- Carries one road wheel of a tracked vehicle out from its frame beam.
- Datum: the beam's outer face, distances outward.
- Beam: steel tube 30 mm wide with 2 mm walls, and an 18.2 mm hole through both. The joint is permanent.
- Wheel: 24 mm wide, its middle at 40 mm, on two 608 bearings (bore 8). Their inner rings measure about 12.5 mm outside and sit flush with the wheel's faces; the outer rings turn.
- Wheel bolt: M8 x 44, the first 30 mm plain shank, its head on the wheel's outer side at 52 mm.
- Load: 1,150 N upward at the wheel's middle in a bump.
- Mud and water; the wheel must come off for service.
- 1,200 a year.

This is a short cantilever, so I turn it in one piece from S235 bar, which welds well to the beam.

An 18 mm shank passes through both tube walls and stands 5 mm proud inside, so it can be welded at both. A 22 mm shoulder lies on the outer face and sets the reach of 28 mm. At that shoulder the shank sees 1,150 N x 40 mm / 573 mm³ = 80 MPa. The bolt hole is therefore blind and ends 1 mm before the beam's face, which keeps this section solid.

The end tapers to a nose 12 mm across and 1 mm high, which touches only the bearing's inner ring.

The mouth of the hole is bored 8.1 mm for 7 mm. The bolt's plain shank runs 6 mm into it, so the bending at the joint falls on full shank and not on thread. Behind it, 13 mm of M8 thread is engaged.

CAD program (CadQuery, mm):

```python
"""Stub axle. Zero is the shoulder that lies on the beam; the nose, a low pad on a cone, bears on the inner ring only."""

import cadquery as cq

LEAD_IN = 0.5
M8_DRILL = 6.8
GAUGE = 420
WHEEL_W = 24
TRACK_X = GAUGE / 2
BAY_HALF = 140
BEAM_W = 30
BEAM_OUT = BAY_HALF + BEAM_W
AXLE_D, AXLE_SHANK_D, AXLE_NOSE_D, AXLE_NOSE_L, AXLE_PROUD, AXLE_EDGE = 22, 18, 12, 1, 5, 4
AXLE_THREAD = 23
AXLE_DRILL_DEPTH = 27
AXLE_PILOT_D = 8.1
AXLE_PILOT_L = 7
AXLE_REACH = TRACK_X - WHEEL_W / 2 - BEAM_OUT


def turned(*profile):
    """A solid of revolution about Z from (radius, z) corners."""
    return cq.Workplane("XZ").polyline(profile).close().revolve(360, (0, 0), (0, 1))


shank, body, nose, c = AXLE_SHANK_D / 2, AXLE_D / 2, AXLE_NOSE_D / 2, LEAD_IN
inner, neck = -BEAM_W - AXLE_PROUD, AXLE_REACH - AXLE_NOSE_L
axle = (
    turned((0, inner), (shank - 2 * c, inner), (shank, inner + 2 * c), (shank, 0), (body, 0), (body, neck - AXLE_EDGE), (body - AXLE_EDGE, neck), (nose, neck), (nose, AXLE_REACH), (0, AXLE_REACH))
    .faces(">Z").workplane(origin=(0, 0, AXLE_REACH)).hole(AXLE_PILOT_D, AXLE_PILOT_L)
    .faces(">Z").workplane(origin=(0, 0, AXLE_REACH)).hole(8, AXLE_THREAD)
    .faces(">Z").workplane(origin=(0, 0, AXLE_REACH)).hole(M8_DRILL, AXLE_DRILL_DEPTH)
)

result = axle
```
